A pair of screw bearings must be clamped in an aluminium block, from behind, by a piece that also carries the shaft seal. Measure rearward from the bearings' rear face.

- Outer ring: 32 mm outside, 25.5 mm inside. Its seat bore extends 1 mm behind the datum.
- Block: M36 × 1.5 thread, full from 9 to 19 mm, with a 36.5 mm relief between thread and seat.
- An M6 set screw comes in radially at 5 mm to lock the piece; it must not mark the thread.
- An 18 mm sleeve turns inside at 3,000 rpm.
- Seal: 18 × 26 × 4 mm, next to the bearings.
- A rotating locknut, 22 mm across, begins at 19 mm.
- Load: 5 kN rearward.
- The fitter tightens it from behind, inside a 36 mm thread.

At 5 kN a short thread has to be sound, so the gland is turned from C45 and blackened. Its M36 thread has 8 mm of full form: π × 35 × 8 / 2 = 440 mm², or about 11 MPa in shear.

The nose, thread and seal seat are cut in one chucking, which keeps the clamping face square to the thread. The tip is 31.6 mm across, so it enters the 32 mm seat and presses only the outer ring, at about 25 MPa. Behind it a plain 33 mm nose gives the set screw a place to bear.

The seal sits in a 26 mm seat, 4.5 mm deep, which keeps it 0.5 mm clear of the bearing. The 19 mm bore clears the sleeve by 0.5 mm all round. At 18.5 mm long the gland stops 0.5 mm short of the locknut. Four 4 mm holes in its rear face take a pin spanner, since nothing can grip it from outside.

CAD program (CadQuery, mm):

```python
"""Gland. Its origin is the middle of its rear face, and z runs forward: the bearings' rear face is at z = 18.5."""

from math import radians, tan
import cadquery as cq

EDGE = 0.5  # edge break and lead-in
SEAM = 0.3  # small edge break
POINT = 140  # carbide drills
GLAND_THREAD = 36
GLAND_L, GLAND_THREAD_L, GLAND_NOSE, GLAND_TIP, GLAND_TIP_L, GLAND_BORE = 18.5, 10, 33, 31.6, 2, 19
GLAND_PIN, GLAND_PIN_PCD, GLAND_PIN_DEPTH = 4, 27, 4  # for a face spanner
SEAL_D = 26
SEAL_SEAT = 4.5


def revolved(points):
    """A round piece about z: (diameter, z) points."""
    section = cq.Workplane("XZ").polyline([(d / 2, z) for d, z in points]).close()
    return section.revolve(360, (0, 0), (0, 1))


def cone(d):
    """Length of a drill's point."""
    return d / 2 / tan(radians(POINT / 2))


tip, seat = GLAND_L - GLAND_TIP_L, GLAND_L - SEAL_SEAT
gland = revolved([
    (GLAND_BORE + 2 * SEAM, 0), (GLAND_THREAD - 2, 0), (GLAND_THREAD, 1), (GLAND_THREAD, GLAND_THREAD_L - 1), (GLAND_NOSE, GLAND_THREAD_L + EDGE),
    (GLAND_NOSE, tip), (GLAND_TIP, tip), (GLAND_TIP, GLAND_L - SEAM), (GLAND_TIP - 2 * SEAM, GLAND_L),
    (SEAL_D + 2 * SEAM, GLAND_L), (SEAL_D, GLAND_L - SEAM), (SEAL_D, seat), (GLAND_BORE, seat), (GLAND_BORE, SEAM)])

pin = revolved([(0, 0), (GLAND_PIN, 0), (GLAND_PIN, GLAND_PIN_DEPTH), (0, GLAND_PIN_DEPTH + cone(GLAND_PIN))]).val()
pins = cq.Workplane("XY").polarArray(GLAND_PIN_PCD / 2, 45, 360, 4).eachpoint(lambda loc: pin.moved(loc))

result = gland.cut(pins)
```
